The sprung front bumper of a cleaning robot has a low steel bar behind its face, and slides on rails much higher up. Two cheeks, 136 mm apart, join the bar to the sliding plate. Design the cheek.

Distances are behind the bar's rear face; heights are from the floor.

- Bar: heights 52 to 92 mm.
- Gusset: a flat 4 mm plate behind each end of the bar, at heights 70 to 74 mm, 26 mm wide where it is welded to the cheek's outer side.
- Sliding plate: steel, 4 mm, underside at 176 mm, from 1 to 179 mm behind.
- Two rail carriages are bolted on the plate above the cheek, centred 85 and 135 mm behind.
- A castor turns beside the cheek, 68 mm to the side and 80 mm behind, sweeping a 62 mm radius up to height 100.
- A brush deck rises to 111 mm high from 101 mm behind.

Everything on the slide moves back 20 mm in a collision. The worst blow, on the bar's tip, puts 760 N rearward on one cheek at height 72 mm. Wet surroundings; 3,000 a year.

The load enters low and leaves through the carriages, so the cheek is a knee: a leg down to the bar and an arm back under the plate. It is laser cut from 4 mm mild steel, stands edge on to the blow, and is welded to the bar, to the gusset and along the plate, then powder coated.

The leg is 26 mm wide at its foot and 46 mm at the knee, where the moment has grown. Even after the 20 mm stroke it stays ahead of the deck, and at 4 mm thick it passes beside the castor.

The arm is 36 mm deep at the knee and tapers to 12 mm at its end, 163 mm behind the bar, past both carriage centres. Under the first carriage it is 28 mm deep: 760 N × 90 mm on 523 mm³ gives about 131 MPa, without counting the plate's help. A 24 mm radius eases the inner corner.

CAD program (CadQuery, mm):

```python
"""Bumper cheek. A knee, welded edge on under the sliding plate (the sledge): it carries a blow from the bar to the carriages. x runs to the rear, with the bar's rear face at x = -463.2, and y runs upward from the floor."""

import math
import cadquery as cq

WALL = 3
BUMPER_PLAN = [(0, -484, 1400), (282, -448, 80), (290, -250, 10), (0, -240, 0)]
BASE_TOP = 200
FLOOR_Z, FLOOR_T = BASE_TOP - WALL, 4
UNDER = FLOOR_Z - FLOOR_T
BUMPER_BAR = (4, 40)
BUMPER_BAR_Z = 52
BUMPER_CHEEK, BUMPER_CHEEK_END, BAR_GUSSET = (46, 36), -300, (26, 6, 168)  # cheek: width and depth at its knee; gusset: widths at root and tip, x of the tip
RAIL_X = 68
RAIL_HIGH = 13
SLEDGE_T, SLEDGE_TOP = 4, UNDER - RAIL_HIGH


def rounded_plate(corners, thickness):
    """A plate on the XY plane from corners (x, y, radius)."""
    plate = cq.Workplane("XY").polyline([(x, y) for x, y, _ in corners]).close().extrude(thickness)
    for x, y, radius in corners:
        if radius:
            plate = plate.edges("|Z").edges(cq.selectors.NearestToPointSelector((x, y, thickness / 2))).fillet(radius)
    return plate


BUMPER_CENTRE = BUMPER_PLAN[0][1] + BUMPER_PLAN[0][2] / math.cos(math.atan2(BUMPER_PLAN[1][1] - BUMPER_PLAN[0][1], BUMPER_PLAN[1][0]))
BUMPER_BAR_R = BUMPER_PLAN[0][2] - WALL - 0.7 - BUMPER_BAR[0]


def behind_bar(x):
    return BUMPER_CENTRE - math.sqrt(BUMPER_BAR_R**2 - x**2)


(wide, deep), front, top = BUMPER_CHEEK, behind_bar(RAIL_X + SLEDGE_T / 2), SLEDGE_TOP - SLEDGE_T
cheek = rounded_plate(
    [
        (front, BUMPER_BAR_Z, 0),
        (front + BAR_GUSSET[0], BUMPER_BAR_Z, 8),
        (front + wide, top - deep, 24),
        (BUMPER_CHEEK_END, top - 12, 6),
        (BUMPER_CHEEK_END, top, 0),
        (front + 4, top, 0),
        (front, BUMPER_BAR_Z + BUMPER_BAR[1], 0),
    ],
    SLEDGE_T,
)

result = cheek
```
